Carry one circuit panel into a soldering fixture, solder side up. Datum: centre of the pallet's underside.

- Panel: 97 × 296 × 1.6, corners rounded to 5, with 3.05 holes at (0, −144) and (0, 140). Components hang below it in two strips, 35 × 276, centred at x ±24.
- Fixture: ledges under the four corners; 5.96 pins at (±102, −160); walls 226 × 342 apart that rise 6 above the ledges.
- Lid: same outline as the pallet. It must press on the panel and clear the walls. It has 4.2 holes at (73, −105) and (−73, 50), and magnets of 4 × 3 at (73, −43), (73, −22), (73, 33), (73, 57), (−73, −61) and (−73, 28).
- Four latches below, with 3.4 holes at x ±102.5, y ±38 and ±52.
- Feet with M4 studs, 6 long, at (±95, ±125).

It must seat one way only, hold no charge and survive solder at 380 °C. 300 a year.

Splashes of solder and sensitive boards call for antistatic phenolic laminate. A 6 mm sheet is routed to 224 × 340, 1 clear of the fixture's walls on every side.

The panel lies in a recess 1.3 deep. At its nominal 1.6 it therefore stands 0.3 proud, so the lid presses on the panel and not on the pallet, and also passes over the walls. The thickness of panels commonly varies by 10%, and those of 1.44 to 1.76 stand 0.14 to 0.46 proud. In a recess 1.5 deep, one of 1.44 would lie 0.06 below the pallet's face, and the lid would rest on the pallet. The top of the 3 mm lid comes up to 9.46 above the pallet's underside, but the latches' hooks close 9.15 above the face that the latches are screwed to. So the latches are let 0.4 into the underside, and close at 9.55. Their pockets are open at the pallet's edge, and 1 clear of the latches, which are 22 wide and reach 15 in. The latches are 6.5 thick, so their M3 × 12 screws would end 0.1 below the pallet's face. But such a screw may be 0.35 too long, and would then hold the lid off a thin panel; a 0.5 washer under each head keeps it below the face. The feet's studs, 6 long, would end level with the face, and one that is too long would do the same; a 0.8 washer on each stud, between foot and pallet, keeps its end 0.8 below. Two windows, 37 × 280, let the components hang through. They leave a ledge 6 wide along the panel's sides and a bar 11 wide in the middle, at whose ends the two pressed 3 mm panel pins stand. The windows' corners are rounded to 4: the corner of a strip of components lies 3 and 2, so 3.6, from the rounding's centre, and hangs free. With a radius of 6 it would lie 5 and 4, so 6.4, from the centre, and a component there would strike the pallet by 0.4.

At the front edge, a 6 mm hole takes one fixture pin and an 8 × 6 slot the other. The slot absorbs differences in pin distance. With both at one end, a pallet turned round can't drop in.

Six blind holes, 3 deep, take glued magnets opposite the lid's. Feet and latches screw into threads in the sheet.

The model, in FreeCAD:

```python
"""Pallet. A hole and a slot at its front edge take the fixture's pins, so it seats one way only. The panel lies in a recess, solder side up, and two unevenly placed pins locate it."""

import FreeCAD as App
import Part
from FreeCAD import Vector

UP = Vector(0, 0, 1)
DOWN = Vector(0, 0, -1)
BOTH = (-1, 1)
TIGHT = 0.02


def grid(xs, ys):
    return [(x, y) for x in xs for y in ys]


def pair(half, middle=0):
    return middle - half, middle + half


def on_z(z, points):
    return [Vector(x, y, z) for x, y in points]


def mirrored(points):
    return [(s * x, y) for s in BOTH for x, y in points]


FIXTURE_SIZE = (234, 350)
CORNER_WALL = 4
NEST_PLAY = 1
PALLET_SIZE, PALLET_T, LID_T = [size - 2 * (CORNER_WALL + NEST_PLAY) for size in FIXTURE_SIZE], 6, 3
NEST_PIN_D = 6
NEST_PIN_INSET = 15
NEST_PINS = grid(pair(FIXTURE_SIZE[0] / 2 - NEST_PIN_INSET), [NEST_PIN_INSET - FIXTURE_SIZE[1] / 2])
NEST_SLOT = (NEST_PIN_D + 2, NEST_PIN_D)
WORK_SIZE = (97, 296)
WORK_T = 1.6
WORK_ROWS = pair(24)
WORK_PROUD, WORK_PINS, PALLET_FEET = 0.3, grid([0], (-144, 140)), grid(pair(95), pair(125))  # a panel that is 10% thin still stands proud
LID_Z = PALLET_T + WORK_PROUD
LID_PINS, LID_MAGNETS = [(73, -105), (-73, 50)], grid([73], (-43, -22, 33, 57)) + grid([-73], (-61, 28))
LATCH_Y = pair(45)
LATCH_SCREWS = grid([-9.5], pair(7))
LATCH_SINK, LATCH_POCKET = 0.4, (32, 24)  # centred on the pallet's edge, so half of each pocket lies outside it


def prism(span, size, r, at=(0, 0)):
    """A block with rounded upright edges, centred on at, between two heights."""
    low, high = span
    x, y = size[0] / 2 - r, size[1] / 2 - r
    corners = [(x, y, 0), (-x, y, 90), (-x, -y, 180), (x, -y, 270)]
    arcs = [Part.makeCircle(r, Vector(at[0] + u, at[1] + v, low), UP, angle, angle + 90) for u, v, angle in corners]
    edges = []
    for here, after in zip(arcs, arcs[1:] + arcs[:1]):
        edges.append(here)
        start, end = here.valueAt(here.LastParameter), after.valueAt(after.FirstParameter)
        if (end - start).Length > 1e-6:
            edges.append(Part.makeLine(start, end))
    return Part.Face(Part.Wire(edges)).extrude(Vector(0, 0, high - low))


def drill(shape, points, way, d, depth):
    return shape.cut([Part.makeCylinder(d / 2, depth, p, way) for p in points])


pallet = prism((0, PALLET_T), PALLET_SIZE, 8)
pallet = pallet.cut(prism((LID_Z - WORK_T, PALLET_T), [size + 1 for size in WORK_SIZE], 5))
pallet = pallet.cut([prism((0, PALLET_T), NEST_SLOT, NEST_PIN_D / 2, NEST_PINS[1])] + [prism((0, PALLET_T), (37, 280), 4, (x, 0)) for x in WORK_ROWS])
pallet = drill(pallet, on_z(0, NEST_PINS[:1]), UP, NEST_PIN_D, PALLET_T)
pallet = drill(pallet, on_z(0, WORK_PINS), UP, 3 - TIGHT, PALLET_T)
pallet = drill(pallet, on_z(0, LID_PINS), UP, 4 - TIGHT, PALLET_T)
pallet = drill(pallet, on_z(PALLET_T, LID_MAGNETS), DOWN, 4.1, LID_T)
pallet = drill(pallet, on_z(0, PALLET_FEET), UP, 4, PALLET_T)
pallet = pallet.cut([prism((0, LATCH_SINK), LATCH_POCKET, 3, at) for at in grid(pair(PALLET_SIZE[0] / 2), LATCH_Y)])
pallet = drill(pallet, on_z(0, mirrored([(PALLET_SIZE[0] / 2 + u, y + v) for y in LATCH_Y for u, v in LATCH_SCREWS])), UP, 3, PALLET_T)

result = pallet.removeSplitter()
Part.show(result)
```
